Ten magnets of a small servo motor need a carrier that ties them to the shaft and closes their magnetic circuit.
- Shaft: 10.023 to 10.029 mm, ground; the part is pressed on from the front.
- Magnets: ten, evenly spaced, with flat backs, 5.5 mm wide, 33 mm long and 2.4 mm thick at the middle. They are glued on, and their outsides must form a 22.4 mm circle.
- A flat 3 mm ring is glued to each end.
- Flux: about 1 T leaves each magnet's back, and half of it turns to each neighbour. It is steady, as the part turns with the magnets.
- Torque: 0.95 N m peak, reversing; up to 4500 r/min.
- Quantity: 60,000 a year.

The magnets have flat backs, so the part is a ten-sided prism. Its flats lie 8.8 mm from the axis, which is 11.2 less the 2.4 mm of magnet. Each flat is 5.7 mm wide, so a 5.5 mm magnet lies fully on it.

The flux doesn't alternate here, so solid steel will do and laminations would gain nothing. Between flat and bore there are 3.8 mm of steel. Half a magnet's flux, 2.75 mm x 1 T, makes 0.7 T in it, which sintered steel carries easily.

A constant section 33 mm long suits powder pressing: the flats come finished from the die. Only the bore is reamed, to 10 mm, because the press fit on a shaft 0.023 to 0.029 mm larger carries the torque without a key. A 0.3 mm chamfer at the rear end of the bore leads it onto the shaft.

CAD program (FreeCAD, mm):

```python
"""Rotor core."""

import math

import FreeCAD as App
import Part
from FreeCAD import Vector

LEAD_IN = 0.3
POLES = 10
ROTOR_L = 33
ROTOR_FLAT = 8.8
ROTOR_BORE = 10


def make_rotor_core():
    corner_radius = ROTOR_FLAT / math.cos(math.pi / POLES)
    points = []
    for i in range(POLES):
        angle = (2 * i + 1) * math.pi / POLES
        points.append(Vector(corner_radius * math.cos(angle), corner_radius * math.sin(angle), 0))
    profile = Part.Face(Part.makePolygon(points + [points[0]]))
    core = profile.extrude(Vector(0, 0, ROTOR_L))

    bore = Part.makeCylinder(ROTOR_BORE / 2, ROTOR_L)
    lead_in = Part.makeCone(
        ROTOR_BORE / 2, ROTOR_BORE / 2 + LEAD_IN, LEAD_IN, Vector(0, 0, ROTOR_L - LEAD_IN)
    )
    return core.cut(bore).cut(lead_in)


result = make_rotor_core()
Part.show(result)
```
